Behind a small toy display lies a foam pad, and something must close the pocket and keep the pad squeezed. Datum: the pocket's rim, with the origin at its centre.

Interfaces:
- The pocket is 23.8 × 30.2 mm inside, with walls about 1.3 mm thick at the rim and a gap for a lead in one short wall.
- The foam is 2 mm thick when free and must be held at 1.4 mm, which is flush with the rim.
- Two bosses, 4.6 mm across, end level with the rim on the long centre line, 18.5 mm either side of the origin. Each has a 1.8 mm pilot hole for a 2.3 × 6 mm thread-forming screw with a 4.4 mm head.
- Two ribs of the mouth's roof press on the outside, 8 mm either side of the long centre line, so that face must be flat there.
- Indoor use; 100,000 a year.

Every seat lies at one level, so a flat plate is enough. It is moulded in ABS, 1.4 mm thick, without ribs, because the supports outside need a plain face.

The main panel measures 26.2 × 31 mm. It laps the pocket's long walls by a little over 1 mm each and stays inside their outer faces. Resting on the rim, it fixes the foam at 1.4 mm however hard the screws are driven.

A rounded strip 5.6 mm wide runs along the centre line and reaches past both ends to the bosses. Its 2.6 mm holes clear the screws, and the strip is wider than their 4.4 mm heads. It is gated at its edge, so both faces stay flat.

The part in FreeCAD (millimetres):

```python
"""Display back. ."""

import FreeCAD as App
import Part
from FreeCAD import Vector

SMALL_HOLE = 2.6
CLAMP_T = 1.4
LCD = (23.6, 30, 2.8)
DISPLAY_SCREW_Y = 18.5

width = LCD[0] + 2.6
height = LCD[1] + 1
plate = Part.makeBox(width, height, CLAMP_T, Vector(-width / 2, -height / 2, 0))
plate = plate.makeFillet(1.5, [e for e in plate.Edges if e.BoundBox.ZLength > CLAMP_T / 2])

r = 5.6 / 2
y = DISPLAY_SCREW_Y
slot = Part.Wire([
    Part.LineSegment(Vector(r, -y, 0), Vector(r, y, 0)).toShape(),
    Part.Arc(Vector(r, y, 0), Vector(0, y + r, 0), Vector(-r, y, 0)).toShape(),
    Part.LineSegment(Vector(-r, y, 0), Vector(-r, -y, 0)).toShape(),
    Part.Arc(Vector(-r, -y, 0), Vector(0, -y - r, 0), Vector(r, -y, 0)).toShape(),
])
tabs = Part.Face(slot).extrude(Vector(0, 0, CLAMP_T))

back = plate.fuse(tabs).removeSplitter()
for hole_y in (DISPLAY_SCREW_Y, -DISPLAY_SCREW_Y):
    back = back.cut(Part.makeCylinder(SMALL_HOLE / 2, CLAMP_T + 2, Vector(0, hole_y, -1)))

result = back
Part.show(result)
```
